- Two of these hang over each drawer of a freezer rack, left and right. They hold down the rear of a drawn drawer as it tips, and stop it at 458 mm of travel. A drawer held level must come out. They also keep in boxes whose tops lie up to 13.4 mm below the sheet.
- Above: a flat sheet to fix to.
- Drawer: its top is 2.7 mm below that sheet when level. Its rear wall reaches 65.2 mm each side of the middle, and its inner face is 536.8 mm behind the rack's front when shut. The drawer's flanks reach 66.5 mm at this height and shift 0.6 mm sideways.
- Sideways limit: 67.8 mm from the middle.
- Lengthwise: between the posts, 24 to 525.1 mm behind the rack's front.
- Load: 37 N upwards per pair, 40 N per pair at the stop.
- -86 °C to 121 °C, unlubricated.
- 8,000 a year.

This is an angle: a 12 mm leg lies against the sheet, and a 15 mm leg hangs past the boxes' tops and keeps them in. The drawer pushes upwards, so it presses the rail onto the sheet rather than peeling it off. The material is 0.5 mm stainless 304, laser-cut and folded. The 494.1 mm length fits between the posts.

The flat leg leaves 2.2 mm above a level drawer, which is how far the rear can rise. The stop is a tongue cut in the leg's free edge, 6 mm wide and bent down 12°, so that it hangs 1.5 mm. A level drawer clears it by 0.7 mm; a tipped one rises into it and its rear wall catches the tip. The tongue slopes down towards the rear, so a returning drawer is led under it.

A mirrored tongue at the other end lets one piece serve left and right. The tongues are set first, with a narrow punch, and then the angle is bent.

The model, in CadQuery:

```python
"""Rail. Angle that keeps the boxes in sideways and the drawn drawer down. It lies on its welded leg, with its heel on the y axis."""

from math import cos, radians, sin
import cadquery as cq

LENGTH = 543.1
BAYS = 6
SHEET, PLATE = 0.5, 0.8  # thin enough for a rack under 5 kg
BEND_R = 0.8
CORNER_R = 1.5
RELIEF_R = 0.4
POST_W = 24
BACK_FLANGE = 18
BAY_L = 88
BAY_PITCH = BAY_L + SHEET
SETBACK = 5
DRAWER_L = BAYS * BAY_PITCH + SHEET
DRAWER_Y = SETBACK + PLATE  # the drawer begins behind its front, a plate that spreads the pull's load
RAIL_H, RAIL_GAP = 15, 7  # they end short of the rear posts
RAIL_W = 12  # the leg that is welded on
RAIL_L = LENGTH - BACK_FLANGE - RAIL_GAP - POST_W
RAIL_Y = POST_W + RAIL_L / 2
REACH = 458  # travel to the stops: five boxes then lift out clear of the pull above
STOP_W, STOP_L, STOP_ANGLE, SLIT = 6, 7, 12, 1  # a tongue that hangs 1.5 into the head play, and the cut round it
STOP_TIP = DRAWER_Y + DRAWER_L - SHEET - REACH - RAIL_Y  # from the rail's middle
STOP_ROOT = STOP_TIP - STOP_L * cos(radians(STOP_ANGLE)) - (BEND_R + SHEET) * sin(radians(STOP_ANGLE))


def angle(width, height, t, r=BEND_R):
    """Section of a folded L, by its outside sizes, with its heel at the origin."""
    return (
        cq.Workplane("XZ")
        .moveTo(r + t, 0)
        .lineTo(width, 0)
        .lineTo(width, t)
        .lineTo(r + t, t)
        .tangentArcPoint((-r, r))
        .lineTo(t, height)
        .lineTo(0, height)
        .lineTo(0, r + t)
        .tangentArcPoint((r + t, -r - t))
        .close()
    )


rail = (
    angle(RAIL_W, RAIL_H, SHEET)
    .extrude(RAIL_L / 2, both=True)
    .edges("(|X and >Z) or (|Z and >X)")
    .fillet(CORNER_R)
)

# A stop at each end, so that one piece serves left and right
stop_y = (STOP_ROOT + STOP_TIP) / 2
slots = (
    cq.Workplane("XY")
    .pushPoints([(RAIL_W - STOP_W - SLIT + RAIL_W / 2, y) for y in (stop_y, -stop_y)])
    .rect(RAIL_W, STOP_TIP - STOP_ROOT + 2 * SLIT)
    .extrude(SHEET)
    .edges("|Z")
    .fillet(RELIEF_R)
)

bend_sin, bend_rise = sin(radians(STOP_ANGLE)), 1 - cos(radians(STOP_ANGLE))
stops = (
    cq.Workplane("YZ", origin=(RAIL_W, 0, 0))
    .moveTo(STOP_ROOT - SLIT, 0)
    .lineTo(STOP_ROOT, 0)
    .tangentArcPoint(((BEND_R + SHEET) * bend_sin, (BEND_R + SHEET) * bend_rise))
    .polarLine(STOP_L, STOP_ANGLE)
    .polarLine(SHEET, STOP_ANGLE + 90)
    .polarLine(STOP_L, STOP_ANGLE + 180)
    .tangentArcPoint((-BEND_R * bend_sin, -BEND_R * bend_rise))
    .lineTo(STOP_ROOT - SLIT, SHEET)
    .close()
    .extrude(-STOP_W)
    .mirror("XZ", union=True)
)

result = rail.cut(slots).union(stops)
```
